- Drives the roll axis of a robot from a 200 W servo motor that hangs shaft-down.
- Datum: the motor's mounting face, distances along the shaft.
- Shaft: Ø14, 30 mm long, shoulder at 4 mm, key 5 × 5 × 20, M5 thread in its end. A washer Ø18 × 2 is at hand.
- Belt: HTD 5M, 9 mm wide, running from 18.5 to 27.5 mm, to a pulley of 30 teeth at 1:1. That pulley has a rim on the motor's side only.
- A second belt passes from 7 to 16 mm, about 34 mm from the axis.
- Peak torque about 0.9 N m, up to 6,000 rpm, reversing.
- 600 a year, dry air.

With 1:1 the pulley has 30 teeth, which makes it 46.6 mm across the teeth. At 0.9 N m the belt pulls with only about 38 N, so aluminium is strong enough and keeps the inertia low. It is turned from 6061 bar, then the grooves are milled and the keyway broached.

The toothed face is 10 mm wide for the 9 mm belt. The other pulley stops the belt from climbing, so this one needs a rim only on its lower side, 2 mm high and 2 mm thick, to stop it from dropping.

A slim Ø28 hub runs up to the shaft's shoulder and stays well inside the second belt. The pulley is 27 mm long and stands 1 mm past the shaft's end, so a screw and washer there pull it tight against the shoulder. An M4 set screw presses on the key and so clamps the bore against the shaft.

The part in FreeCAD (millimetres):

```python
"""Roll motor pulley.

z = 0 is its free end, 31 mm from the motor's mounting face, and z runs up toward the motor.
ROLL_PULLEY_Z and PLATE_Z are heights above the floor: the undersides of the other pulley's teeth and of the plate that the motor stands on.
"""

import math
import FreeCAD as App
import Part
from FreeCAD import Vector


def polar(r, angle):
    return Vector(r * math.cos(math.radians(angle)), r * math.sin(math.radians(angle)), 0)


LEAD_IN = 0.5
FLANGE_60 = dict(shaft=14, shaft_l=30, key=5)
JOURNAL_H = 4
BELT_PITCH = 5
PITCH_LINE = 0.57
GROOVE_R, GROOVE_DEPTH, GROOVE_FLARE, GROOVE_TIP = 1.6, 2.2, 6, 0.5  # ISO 13050 H5M: bottom radius, depth, flank angle and tip radius
ROLL_TEETH = 30
PULLEY_HUB_D, PULLEY_FACE, PULLEY_RIM, PULLEY_RIM_H = 28, 10, 2, 2
PULLEY_H = FLANGE_60["shaft_l"] - JOURNAL_H + 1
KEYWAY_TO = 9.3  # DIN 6885, for the 14 mm shaft


def pulley_r(teeth):
    return teeth * BELT_PITCH / math.tau - PITCH_LINE


ROLL_PULLEY_Z = 275
PLATE_Z = 298
PLATE_T = 5
MOTOR_PULLEY_Z = PLATE_Z + PLATE_T - JOURNAL_H - PULLEY_H
ROLL_DRIVE = dict(teeth=ROLL_TEETH, teeth_from=ROLL_PULLEY_Z - MOTOR_PULLEY_Z, screw_at=18)


def chamfered(corners):
    """The points of a section given as (r, z), or (r, z, chamfer) at square corners."""
    points = []
    for before, corner, after in zip(corners[-1:] + corners, corners, corners[1:] + corners[:1]):
        here = Vector(corner[0], 0, corner[1])
        if corner[2:]:
            for other in (before, after):
                toward = (Vector(other[0], 0, other[1]) - here).normalize()
                points.append(here + toward * corner[2])
        else:
            points.append(here)
    return points


def section(corners):
    """A half section to revolve about Z."""
    points = chamfered(corners)
    return Part.Face(Part.makePolygon(points + points[:1]))


def grooves(teeth, z):
    r, along, across = pulley_r(teeth), polar(1, GROOVE_FLARE), polar(1, 90 + GROOVE_FLARE)
    centre = Vector(r - GROOVE_DEPTH + GROOVE_R, 0, 0)
    aside = centre.dot(across) + GROOVE_R + GROOVE_TIP
    tip = across * aside + along * math.sqrt((r - GROOVE_TIP) ** 2 - aside**2)
    outward = Vector(tip).normalize()

    bottom = centre - Vector(GROOVE_R, 0, 0)
    root = centre + across * GROOVE_R
    shoulder = tip - across * GROOVE_TIP
    tip_middle = tip + (outward - across).normalize() * GROOVE_TIP
    end = tip + outward * GROOVE_TIP
    outer = end + Vector(1, 0, 0)

    def other_side(p):
        return Vector(p.x, -p.y, p.z)

    edges = [
        Part.Arc(other_side(root), bottom, root).toShape(),
        Part.LineSegment(root, shoulder).toShape(),
        Part.Arc(shoulder, tip_middle, end).toShape(),
        Part.LineSegment(end, outer).toShape(),
        Part.LineSegment(outer, other_side(outer)).toShape(),
        Part.LineSegment(other_side(outer), other_side(end)).toShape(),
        Part.Arc(other_side(end), other_side(tip_middle), other_side(shoulder)).toShape(),
        Part.LineSegment(other_side(shoulder), other_side(root)).toShape(),
    ]
    groove = Part.Face(Part.Wire(edges)).extrude(Vector(0, 0, PULLEY_FACE))
    groove.translate(Vector(0, 0, z))
    return [groove.rotated(Vector(0, 0, 0), Vector(0, 0, 1), k * 360 / teeth) for k in range(teeth)]


def motor_pulley_section(drive):
    r, bore, hub, c = pulley_r(drive["teeth"]), FLANGE_60["shaft"] / 2, PULLEY_HUB_D / 2, LEAD_IN
    rim, low, high = drive["teeth_from"] - PULLEY_RIM_H, drive["teeth_from"], drive["teeth_from"] + PULLEY_FACE
    return [(bore, 0), (hub, 0, c), (hub, rim), (r + PULLEY_RIM, rim), (r + PULLEY_RIM, low), (r, low), (r, high, c), (hub, high), (hub, PULLEY_H, c), (bore, PULLEY_H, c)]


def motor_pulley(drive):
    """Its rim keeps the belt from dropping; the driven pulley's keeps it from climbing."""
    pulley = section(motor_pulley_section(drive)).revolve(Vector(0, 0, 0), Vector(0, 0, 1), 360)
    pulley = pulley.cut(grooves(drive["teeth"], drive["teeth_from"]))
    keyway = Part.makeBox(KEYWAY_TO, FLANGE_60["key"], PULLEY_H, Vector(0, -FLANGE_60["key"] / 2, 0))
    pulley = pulley.cut(keyway)
    screw_hole = Part.makeCylinder(4 / 2, PULLEY_HUB_D, Vector(0, 0, drive["screw_at"]), Vector(1, 0, 0))
    return pulley.cut(screw_hole).removeSplitter()


result = motor_pulley(ROLL_DRIVE)
Part.show(result)
```
